- Output shaft of a swivel unit: two racks turn it 180°, and four air lines rise through it to a tool. Heights from its lower end, mm
- Racks: module 1.5, 20°, pitch lines 15 either side of the axis, mid-height 31.5, up to 1,500 N each; room 34 across
- Bearings: 25 × 37 × 7 from 5, sliding on; 40 × 52 × 7 from 53.8, pressed on and carrying 800 N from the tool
- Tool face at 69: four M6 on a 32 circle, two with 9 seats; 3 mm pins on 38, at 28, 48, 208 and 228° from a seated M6; air outlets on 20, at 45° to the M6
- Cam ring groove, 47 across and 3 wide, near the face
- Below: a shaft whose cup, 25.01 across and 4 deep, centres it on the lower bearing's seat, which runs on to the end; its air holes at radius 8.8, under the outlets; a 4 dowel at the same radius, midway between two holes; one central M10 × 1 screw
- A 5 cable passes through the centre
- 600 a year

Gear, bearing seats and flange in one piece of 42CrMo4 leave no joint in the torque path. It is turned from bar, hobbed, drilled, then hardened at the teeth and ground on the seats. Twenty teeth give the 15 mm pitch radius. A 26 mm neck above them, and a cone under the upper seat, give the hob room to run out.

The air ducts are 3 mm. Drilled straight from radius 8.8 to 10, they would leave only 2.1 mm under the teeth. I drill them from both ends to a knee at radius 7.1, height 35. That leaves a rim of 4 mm, and each drilling is only about 35 deep. The wall to the 9 mm centre bore is 1.1 mm at the knee.

A 43.5 shoulder presses on the upper bearing's inner ring only. The dowel's hole lies between two ducts, and the 4 mm pin is too thick to go into a duct by mistake.

The part in build123d (millimetres):

```python
"""Pinion."""

import math
from build123d import *

M6 = (6, 1, 5)
M10_FINE = (10, 1, 9)
DRILL_ANGLE, REAM_STOCK, REAM_ROOM, MOUTH = 118, 0.2, 0.8, 0.2  # MOUTH: chamfer beyond a thread's major diameter
EDGE, LEAD_IN = 0.3, 0.5  # broken edges, and chamfers where a part goes in
BORE_Z = 31.5
UPPER_BEARING, UPPER_BEARING_Z = (40, 52, 7), 53.8  # 61808
LOWER_BEARING, LOWER_BEARING_Z = (25, 37, 7), 5  # 61805
UPPER_JOURNAL_D = UPPER_BEARING[0] + 0.012
LOWER_JOURNAL_D = LOWER_BEARING[0] - 0.005
OVERRUN = 1
MODULE = 1.5
TEETH = 20
PRESSURE_ANGLE = 20
BACKLASH = 0.07
PITCH_R = MODULE * TEETH / 2
TOOTH_PITCH = math.pi * MODULE
JOURNAL_END, NECK_D = LOWER_BEARING_Z + LOWER_BEARING[2] + 0.3, 26  # the lower ring stays free to slide
GEAR_W, TOOTH_END = 15, 0.5  # face width, and the chamfer at each end of the teeth
GEAR_Z, RUN_OUT = (BORE_Z - GEAR_W / 2, BORE_Z + GEAR_W / 2), 2.2  # the neck above and the seat's cone let the hob run out
SHOULDER_D = 43.5  # bears on the inner ring only
LIP_D, LIP_Z = 52.5, 61.2
CAM_GROOVE_D, CAM_GROOVE_Z = 47, (62.6, 65.6)
FLANGE_D, PILOT_D, PILOT_Z, FLANGE_Z = 53.5, 53, 67.6, 69
BOLT_R, BOLT_SEAT_D = 16, 9  # four M6, two with seats for centring sleeves
BOLT_SEAT_DEPTH, BOLT_THREAD, BOLT_DRILLED = 2, 10, 12
PIN_R, PIN_D, PIN_ANGLES = 19, 3, (28, 48, 208, 228)
PIN_DEPTH = 5
OUTLET_R = 10
OUTLET_SEAT_D = 6.4
OUTLET_SEAT_DEPTH = 0.8
DUCT_D, DUCT_R, KNEE_R, KNEE_Z = 3, 8.8, 7.1, 35  # drilled from both ends toward a knee, which leaves a rim of 4 under the teeth
DUCT_ANGLES = (315, 225, 45, 135)  # of lines 1 to 4
CORE_THREAD = 14
DOWEL_D = 4
DOWEL_ROOM = 4
DOWEL_PLAY = 0.02
DOWN = (Align.CENTER, Align.CENTER, Align.MAX)


def polar(r, angle):
    return r * math.cos(math.radians(angle)), r * math.sin(math.radians(angle))


def drill_point(d):
    return d / 2 / math.tan(math.radians(DRILL_ANGLE / 2))


def facing(at, out):
    """A place on a face that looks along out; holes go the other way."""
    return Plane(origin=at, z_dir=out).location


def bored(d, depth, lead=0):
    Cylinder(d / 2, depth, align=DOWN, mode=Mode.SUBTRACT)
    if lead:
        Cone(d / 2, d / 2 + lead, lead, align=DOWN, mode=Mode.SUBTRACT)


def drilled(d, depth, lead=0):
    bored(d, depth, lead)
    with Locations((0, 0, -depth)):
        Cone(0, d / 2, drill_point(d), align=DOWN, mode=Mode.SUBTRACT)


def tapped(thread, depth, drilled_to=0):
    bored(thread[0], depth, MOUTH)
    if drilled_to:
        drilled(thread[2], drilled_to)


def reamed(d, depth):
    bored(d, depth, EDGE)
    drilled(round(d - REAM_STOCK, 1), depth + REAM_ROOM)


def turned(points):
    """Revolves (r, z) points about z."""
    with BuildSketch(Plane.XZ, mode=Mode.PRIVATE) as half:
        Polygon(*points, align=None)
    revolve(half.sketch, axis=Axis.Z)


def tooth_gap():
    """One gap of the involute pinion, beside the tooth on +x."""
    alpha = math.radians(PRESSURE_ANGLE)
    base, root, tip = PITCH_R * math.cos(alpha), PITCH_R - 1.25 * MODULE, PITCH_R + 1.1 * MODULE
    involute = lambda a: math.tan(a) - a
    half_tooth = lambda r: math.degrees((TOOTH_PITCH / 2 - BACKLASH) / 2 / PITCH_R + involute(alpha) - involute(math.acos(base / r)))
    radii = [base + (tip - base) * (k / 6) ** 1.5 for k in range(7)]
    with BuildSketch(mode=Mode.PRIVATE) as gap:
        with BuildLine():
            near = Spline([polar(r, half_tooth(r)) for r in radii])
            far = Spline([polar(r, 360 / TEETH - half_tooth(r)) for r in radii])
            Line(near @ 1, far @ 1)
            Polyline(near @ 0, polar(root, half_tooth(base)), polar(root, 360 / TEETH - half_tooth(base)), far @ 0)
        make_face()
    return gap.sketch


def pinion_outline(stock=0):
    """The pinion's outside from its lower end to the flange face, as (r, z); stock is left on the bearing seats."""
    journal, neck, tip = LOWER_JOURNAL_D / 2 + stock, NECK_D / 2, PITCH_R + MODULE
    seat, seat_top = UPPER_JOURNAL_D / 2 + stock, UPPER_BEARING_Z + UPPER_BEARING[2]
    lip, rim, pilot = LIP_D / 2, FLANGE_D / 2, PILOT_D / 2
    return [
        (journal - EDGE - stock, 0), (journal, EDGE + stock), (journal, JOURNAL_END), (neck, JOURNAL_END),
        (neck, GEAR_Z[0]), (tip - TOOTH_END, GEAR_Z[0]), (tip, GEAR_Z[0] + TOOTH_END), (tip, GEAR_Z[1] - TOOTH_END), (tip - TOOTH_END, GEAR_Z[1]), (neck, GEAR_Z[1]),
        (neck, UPPER_BEARING_Z), (seat - RUN_OUT - stock, UPPER_BEARING_Z), (seat, UPPER_BEARING_Z + RUN_OUT + stock), (seat, seat_top),
        (SHOULDER_D / 2, seat_top), (SHOULDER_D / 2 + LEAD_IN, LIP_Z), (lip - EDGE, LIP_Z), (lip, LIP_Z + EDGE),
        (lip, CAM_GROOVE_Z[0]), (CAM_GROOVE_D / 2, CAM_GROOVE_Z[0]), (CAM_GROOVE_D / 2, CAM_GROOVE_Z[1]), (rim, CAM_GROOVE_Z[1]),
        (rim, PILOT_Z - EDGE), (pilot, PILOT_Z), (pilot, FLANGE_Z - LEAD_IN), (pilot - LEAD_IN, FLANGE_Z),
    ]


def pinion_ducts():
    """Each half of a duct: its mouth, the way that it is drilled, and its depth."""
    halves = []
    for r, z in ((DUCT_R, 0), (OUTLET_R, FLANGE_Z - OUTLET_SEAT_DEPTH)):
        for angle in DUCT_ANGLES:
            mouth = Vector(*polar(r, angle), z)
            way = Vector(*polar(KNEE_R, angle), KNEE_Z) - mouth
            halves.append((mouth, way.normalized(), round(way.length + OVERRUN / 2, 1)))
    return halves


with BuildPart() as pinion:
    turned([(0, 0), *pinion_outline(), (0, FLANGE_Z)])
    gap = Plane.XY.offset(GEAR_Z[0]) * tooth_gap()
    extrude([Rot(Z=k * 360 / TEETH) * gap.face() for k in range(TEETH)], amount=GEAR_Z[1] - GEAR_Z[0], dir=(0, 0, 1), mode=Mode.SUBTRACT)

    # Flange face
    with Locations((0, 0, FLANGE_Z)):
        bored(M10_FINE[2], FLANGE_Z, EDGE)
        with PolarLocations(BOLT_R, 4):
            tapped(M6, BOLT_THREAD, BOLT_DRILLED)
        with PolarLocations(BOLT_R, 2):
            bored(BOLT_SEAT_D, BOLT_SEAT_DEPTH)
        with Locations([polar(PIN_R, a) for a in PIN_ANGLES]):
            drilled(PIN_D, PIN_DEPTH)
        with Locations([polar(OUTLET_R, a) for a in DUCT_ANGLES]):
            bored(OUTLET_SEAT_D, OUTLET_SEAT_DEPTH)

    # Lower end
    with Locations(facing((0, 0, 0), (0, 0, -1))):
        tapped(M10_FINE, CORE_THREAD)
    with Locations(facing((DUCT_R, 0, 0), (0, 0, -1))):
        reamed(DOWEL_D + DOWEL_PLAY, DOWEL_ROOM)
    for mouth, way, depth in pinion_ducts():
        with Locations(facing(mouth - way * LEAD_IN, -way)):
            drilled(DUCT_D, depth + LEAD_IN)

result = pinion.part
```
